What straightens a soft finger when its wire lets go? Mostly the silicone, but it needs help at each joint from an insert cast in across the hinge. That insert is your part: 28 a year.

Take the finger's axis and the joint's centre as datum. The silicone is 15 mm round. The joint bends up to 80° toward the palm, about a line 2.5 mm above the axis. The mould holds the insert with its underside 4.5 mm above the axis, gripping it by its side edges, and it must not stand out of the round. Along the finger it may reach 9 mm to each side of the joint; beyond that lie the next joint's insert or a metal flange.

Assume that silicone does not stick to it. It has to stay anchored at both ends through some hundreds of bends a day, indoors.

The insert lies on the stretched side of the hinge, so it has to be elastic itself: rubber sheet. Order peroxide-cured EPDM, free of sulphur and chlorine. Sulphur in ordinary rubber can keep the silicone from setting in the holes that anchor the strip, and neoprene gives off hydrogen chloride under the laser.

The round sets the section. With its underside at 4.5 mm and 1 mm thickness, the top is at 5.5 mm, where the silicone is 10.2 mm wide. A 10 mm strip just fits. At 1.5 mm thickness the round would be only 9 mm wide there, and the corners would stand out.

Since silicone does not stick to it, each end has a 2.5 mm hole that the silicone fills and locks. The holes are 5.5 mm to each side of the joint. The strip is 16 mm long, which leaves 1.25 mm of rubber beyond each hole and stays inside the 9 mm limit.

The strip's middle lies 2.5 mm above the bending line, so 80° stretches it by 2.5 × 1.4 = 3.5 mm. Over the 11 mm between the holes' centres that is 32%, which rubber takes repeatedly.

Outline and holes are cut from flat sheet in one pass on the laser, without a die.

CAD program (CadQuery, mm):

```python
"""Return strip. x runs along the finger from the joint's centre; z = 0 is the strip's underside, 4.5 above the finger's axis."""

import cadquery as cq

STRIP = (16, 10, 1)
KEY_D = 2.5
STRIP_KEYS = (-5.5, 5.5)

strip = (
    cq.Workplane("XY")
    .box(*STRIP, centered=(True, True, False))
    .pushPoints([(x, 0) for x in STRIP_KEYS])
    .circle(KEY_D / 2)
    .cutThruAll()
)

result = strip
```
